This plate carries the whole lift of a pallet robot: four screws, their gears and drive, and two guide posts.

Datum: the lift's axis at the seats on top; x across, y lengthwise.

- Screw housings at (±141.4, ±141.4): pilot 58, flange 84, four M6 on 71. Up to 10 kN down on one.
- Guide posts at (±200, 0): spigot 20, flange 88 along y and 58 along x, M8 at (±17, ±29.4) from each. Up to 250 N m.
- Gear hub at the centre: pilot 108, flange 136, four M6 on 122.
- Reducer from above at (141.4, -231.4): pilot 60, face 88, four M6 on 75.
- M5 for brackets at (±90, ±20), (-212, -69) and (-188, -69).
- Two 10 mm ribs, welded on top at y ±89.
- Rests on blocks 25 x 120 at (±218.5, ±140): M8 32 either side of each middle, 10 mm dowels in the right-hand two.
- Rails 462 apart; gears start at z -21.
- 200 a year.

Gear centres and parallel screws matter most, so all seats belong in one piece and one machining set-up. I take 12 mm S355, laser-cut to 460 x 404 mm, which leaves 1 mm to each rail. A 100 mm square ear carries the reducer, and four windows are cut between the seats.

The ribs bridge the 77 mm from each screw out to its block. Their tabs stand in slots in the plate. Welding pulls the plate, so it comes first. Then all pilots are bored and their seats spot-faced 0.5 deep, 2 mm wider than each flange, together with the dowel holes.

One dowel hole is round and the other a slot, so the pair locates without jamming. Underneath, four lands are faced where the blocks bear.

At 12 mm thick, the plate stays 9.5 mm clear of the gears. It is zinc-plated, because paint would spoil the seats.

The model, in CadQuery:

```python
"""Lift base."""

import math
import cadquery as cq


def polar(radius, angle):
    return radius * math.cos(math.radians(angle)), radius * math.sin(math.radians(angle))


def circle_of(count, diameter, start=0):
    return [polar(diameter / 2, start + 360 * k / count) for k in range(count)]


def pair(x, y):
    return [(-x, y), (x, y)]


def quad(x, y):
    return pair(x, -y) + pair(x, y)


def around(centres, points):
    return [(cx + x, cy + y) for cx, cy in centres for x, y in points]


CLEAR = {3: 3.4, 4: 4.5, 5: 5.5, 6: 6.6, 8: 9, 10: 11, 12: 12.5}
LEAD_IN = 0.5  # chamfer of bores, spigots and shaft ends
GRIP = 0.01  # play round a dowel, on the radius of its hole
TAB_L, TAB_PLAY = 40, 0.2  # length of the ribs' tabs, and play of their slots
FACING = 0.5  # milled off raw plate where a seat must be flat
SPOT = 2  # a spot face is so much wider than what stands on it
RAIL_X = 231
BLOCK_W = 25
BLOCK_L = 120
LIFT_GEAR_NECK, LIFT_GEAR_PILOT, LIFT_GEAR_CIRCLE, LIFT_GEAR_SCREW = 88, 60, 75, 6
MODULE = 2.5
IDLER_TEETH, SCREW_TEETH, LIFT_TEETH = 112, 48, 24
SCREW_CIRCLE = MODULE * (IDLER_TEETH + SCREW_TEETH)
SCREWS = circle_of(4, SCREW_CIRCLE, -45)
LIFT_PINION = (SCREWS[0][0], SCREWS[0][1] - MODULE * (SCREW_TEETH + LIFT_TEETH) / 2)
GUIDES = circle_of(2, SCREW_CIRCLE)
BASE_T, BASE_W, BASE_L, BASE_EAR, BASE_R = 12, 460, 404, 100, 12
BASE_END_WINDOW, BASE_END_WINDOW_Y, BASE_SIDE_WINDOW, BASE_SIDE_WINDOW_X = (176, 76), 146, (56, 136), 138
BASE_RIB_Y = 89
BASE_RIB = (456, 45, 10)
BASE_RIB_TAB = 50
BLOCK_X, BLOCK_Y, BLOCK_SCREW = RAIL_X - BLOCK_W / 2, 140, 32
BASE_SCREWS = around(quad(BLOCK_X, BLOCK_Y), [(0, -BLOCK_SCREW), (0, BLOCK_SCREW)])
BASE_LAND, BASE_LANDS = 40, quad(BLOCK_X + 5, BLOCK_Y - BLOCK_L / 2 + 9)  # milled under it, from here to its ends
BASE_DOWELS, DOWEL_SLOT = [(BLOCK_X, -BLOCK_Y), (BLOCK_X, BLOCK_Y)], 2  # the second dowel of a pair stands in a slot
HOUSING_D = 58
HOUSING_FLANGE = 84
HOUSING_CIRCLE = 71
HOUSING_HOLES = circle_of(4, HOUSING_CIRCLE, 45)
IDLER_HUB_D = 108
IDLER_FLANGE = 136
IDLER_HUB_HOLES = circle_of(4, 122, 45)
GUIDE_SPIGOT = 20
GUIDE_FLANGE = 88
GUIDE_HOLES = quad(*polar(34, 60))
LIMIT_Y = -48
LIMIT_HOLES = pair(12, -21)
BRIDGE_HOLES = quad(20, 90)
DOWEL_D = 10


def mouths(part, z, *diameters):
    """The edges of all holes of these diameters in the face at z."""
    edges = part.edges("%CIRCLE").vals()
    return [e for e in edges if e.IsClosed() and abs(e.arcCenter().z - z) < 1e-3 and any(abs(2 * e.radius() - d) < 1e-3 for d in diameters)]


BASE_SEATS = (
    (GUIDES, GUIDE_SPIGOT, GUIDE_FLANGE),
    (SCREWS, HOUSING_D, HOUSING_FLANGE),
    ([LIFT_PINION], LIFT_GEAR_PILOT, LIFT_GEAR_NECK),
    ([(0, 0)], IDLER_HUB_D, IDLER_FLANGE),
)


def make_lift_base():
    """Its raw top lies on z = 0."""
    base = (
        cq.Workplane("XY")
        .rect(BASE_W, BASE_L)
        .extrude(-BASE_T)
        .moveTo(*LIFT_PINION)
        .rect(BASE_EAR, BASE_EAR)
        .extrude(-BASE_T)
        .edges("|Z")
        .fillet(BASE_R)
    )
    windows = (
        cq.Workplane("XY")
        .pushPoints([(0, -BASE_END_WINDOW_Y), (0, BASE_END_WINDOW_Y)])
        .rect(*BASE_END_WINDOW)
        .pushPoints(pair(BASE_SIDE_WINDOW_X, 0))
        .rect(*BASE_SIDE_WINDOW)
        .extrude(-BASE_T)
        .edges("|Z")
        .fillet(2 * BASE_R)
    )
    base = base.cut(windows)

    for points, bore, flange in BASE_SEATS:
        base = base.pushPoints(points).cboreHole(bore, flange + SPOT, FACING)
    base = base.pushPoints(around([LIFT_PINION], circle_of(4, LIFT_GEAR_CIRCLE, 45))).hole(CLEAR[LIFT_GEAR_SCREW])

    dowel_hole = DOWEL_D + 2 * GRIP
    slots = (
        cq.Workplane("XY")
        .pushPoints(quad(BASE_RIB_TAB, BASE_RIB_Y))
        .rect(TAB_L + TAB_PLAY, BASE_RIB[2] + TAB_PLAY)
        .pushPoints(BASE_DOWELS[:1])
        .circle(dowel_hole / 2)
        .pushPoints(BASE_DOWELS[1:])
        .slot2D(DOWEL_SLOT + dowel_hole, dowel_hole, 90)
        .extrude(-BASE_T)
    )
    base = base.cut(slots)

    land_l = 2 * (BASE_L / 2 - abs(BASE_LANDS[0][1])) + BASE_LAND
    lands = (
        cq.Workplane("XY", origin=(0, 0, -BASE_T))
        .pushPoints([(x, math.copysign(BASE_L / 2, y)) for x, y in BASE_LANDS])
        .slot2D(land_l, BASE_LAND, 90)
        .extrude(FACING)
    )
    base = base.cut(lands)

    base = base.newObject(mouths(base, -FACING, IDLER_HUB_D, HOUSING_D, GUIDE_SPIGOT, LIFT_GEAR_PILOT)).chamfer(LEAD_IN)

    return (
        base.pushPoints(BASE_SCREWS)
        .hole(CLEAR[8])
        .pushPoints(around(GUIDES, GUIDE_HOLES))
        .hole(8)
        .pushPoints(around(SCREWS, HOUSING_HOLES) + IDLER_HUB_HOLES)
        .hole(6)
        .pushPoints([(y, x) for x, y in BRIDGE_HOLES] + around([(GUIDES[1][0], LIMIT_Y)], LIMIT_HOLES))
        .hole(5)
    )


result = make_lift_base()
```
